For a tool coupler at the end of a model excavator's stick; 150 a year.

- Job: one of two side plates that hang the coupler's core on the stick and on the link that tilts it.
- Datum: the stick's pin; x toward the link's pin, y up.
- Pins: 5 mm, at (0, 0) and (38.6, 0). They must not wear loose.
- Each pin's keeper lies on the outer face and takes an M2 screw, at (9.9, -3.6) and (28.3, -1.8).
- Core: a block against the inner face, top at y = -8.2, with M3 threads at (15, -11.8) and (33.5, -11.8).
- Below y = -12.5 the tool's cheek passes 4.5 mm outside the core's side face, with 8 mm spacers between at (6.5, -19) and (45.5, -19).
- Load, if the tool is blocked: 395 N at the link's pin and 15 N m about the stick's pin.
- Wet soil.

Four round holes and two countersinks in a flat plate: laser cutting with a jig for the holes is the cheapest way to 150. Stainless 304 keeps the pin holes from rusting.

I take 4 mm. The tool's cheek then still has 0.5 mm of air, and M3 countersunk heads lie flush in 1.7 mm with 2.3 mm of metal under them. The keepers' M2 screws get 3.5 mm of thread.

The two M3 screws carry the tilting moment as a couple: 15 N m over 18.5 mm is 810 N each, or about 160 MPa in shear. That is acceptable for high-strength screws and would not be if they stood much closer.

At the pins the load is mild. 395 N on 5 × 4 mm is 20 MPa, and the round ends of 7 mm radius leave 4.5 mm of wall. Both holes are reamed to 5 mm. The upper edge is hollowed between the pins.

The part in build123d (millimetres):

```python
"""Left coupler cheek."""

import math
from build123d import *

def polar(r, angle, centre=(0, 0)):
    return (centre[0] + r * math.cos(math.radians(angle)), centre[1] + r * math.sin(math.radians(angle)))


def heading(a, b):
    return math.degrees(math.atan2(b[1] - a[1], b[0] - a[0]))


CLEAR = {1.6: 1.8, 2: 2.3, 2.5: 2.8, 3: 3.4, 4: 4.5, 5: 5.5}
SUNK_HEAD = 2.24  # ISO 10642: head diameter in thread diameters
LEAD_IN = 0.3
Z = Vector(0, 0, 1)
CUT = Mode.SUBTRACT
KEEPER_ARM = 10.5
PIN_D = 5
TOOL_ARM = 38.6
COUPLER_T, COUPLER_SCREWS, COUPLER_KEEPERS = 4, [(15, -11.8), (33.5, -11.8)], (-20, 190)


def rounded_corners(points, closed=True):
    """Lines and arcs through corners (x, y) or (x, y, radius)."""
    corners, n = [], len(points)
    for k, p in enumerate(points):
        at = Vector(*p[:2])
        if len(p) < 3:
            corners.append((at, None, at))
            continue
        a, b = ((Vector(*points[j % n][:2]) - at).normalized() for j in (k - 1, k + 1))
        half = math.acos(a.dot(b)) / 2
        corners.append((at + a * (p[2] / math.tan(half)), at + (a + b).normalized() * (p[2] / math.sin(half) - p[2]), at + b * (p[2] / math.tan(half))))
    edges = []
    for k, (start, middle, end) in enumerate(corners):
        if middle is not None:
            edges.append(Edge.make_three_point_arc(start, middle, end))
        if (closed or k < n - 1) and (corners[(k + 1) % n][0] - end).length > 1e-5:
            edges.append(Edge.make_line(end, corners[(k + 1) % n][0]))
    return Wire(edges)


def outline(*points):
    return Face(rounded_corners(points))


def tangent_normals(circles):
    return [heading(a, b) - math.degrees(math.acos((a[2] - b[2]) / math.dist(a[:2], b[:2]))) for a, b in zip(circles, [*circles[1:], circles[0]])]


def around(*circles):
    """The face inside a string laid anticlockwise round circles (x, y, radius); a negative radius is a hollow, 0 a corner."""
    normals, edges = tangent_normals(circles), []
    for k, c in enumerate(circles):
        start, end, after = normals[k - 1], normals[k], circles[(k + 1) % len(circles)]
        if c[2]:
            turn = (end - start) % 360 if c[2] > 0 else -((start - end) % 360)
            edges.append(Edge.make_three_point_arc(*(polar(c[2], start + turn * f, c) for f in (0, 0.5, 1))))
        edges.append(Edge.make_line(polar(c[2], end, c), polar(after[2], end, after)))
    return Face(Wire(edges))


def prism(faces, start, end, plane=Plane.XY, mode=Mode.ADD):
    """Extrudes sketches on a plane from one offset to another."""
    faces = faces if isinstance(faces, list) else [faces]
    extrude([plane.offset(start) * f for f in faces], end - start, dir=plane.z_dir, mode=mode)


def seats(points, way):
    """Places for screws: each point lies on the face under the head, and way points out of that face."""
    return [Location(Plane(Vector(p), z_dir=way)) for p in points]


def seats_z(points, z, way=1):
    return seats([(p[0], p[1], z) for p in points], Z * way)


def bore(places, steps):
    """Cuts a round hole of steps (diameter, depth) under each place."""
    section = [(0, -steps[0][1]), *[(d / 2, -depth) for d, depth in steps], *([(0, -steps[-1][1])] if steps[-1][0] else [])]
    tool = Solid.revolve(Plane.XZ * outline(*section), 360, Axis.Z)
    add([place * tool for place in places], mode=CUT)


def drill(places, d, depth, start=0):
    bore(places, [(d, start), (d, start + depth)])


def ream(places, d, depth, start=0):
    """A through hole for a fit, with a lead-in at its mouth."""
    bore(places, [(d + 2 * LEAD_IN, start), (d, start + LEAD_IN), (d, start + depth)])


def sink(places, m, depth):
    """A clearance hole, countersunk for ISO 10642."""
    head = round(SUNK_HEAD * m + 0.1, 1)
    bore(places, [(head, 0), (CLEAR[m], (head - CLEAR[m]) / 2), (CLEAR[m], depth)])


def keeper_screw(pin, toward):
    return polar(KEEPER_ARM, toward, pin)


side = -1

with BuildPart() as cheek:
    prism(around((0, 0, 7), (13, -12.5, 3.8), (40, -11.5, 4.5), (TOOL_ARM, 0, 7), (TOOL_ARM / 2, 24, -22)), 0, side * COUPLER_T)
    ream(seats_z([(0, 0), (TOOL_ARM, 0)], side * COUPLER_T, side), PIN_D, COUPLER_T)
    sink(seats_z(COUPLER_SCREWS, side * COUPLER_T, side), 3, COUPLER_T)
    if side < 0:
        drill(seats_z([keeper_screw(p, a) for p, a in zip(((0, 0), (TOOL_ARM, 0)), COUPLER_KEEPERS)], 0), 2, COUPLER_T)

result = cheek.part
```
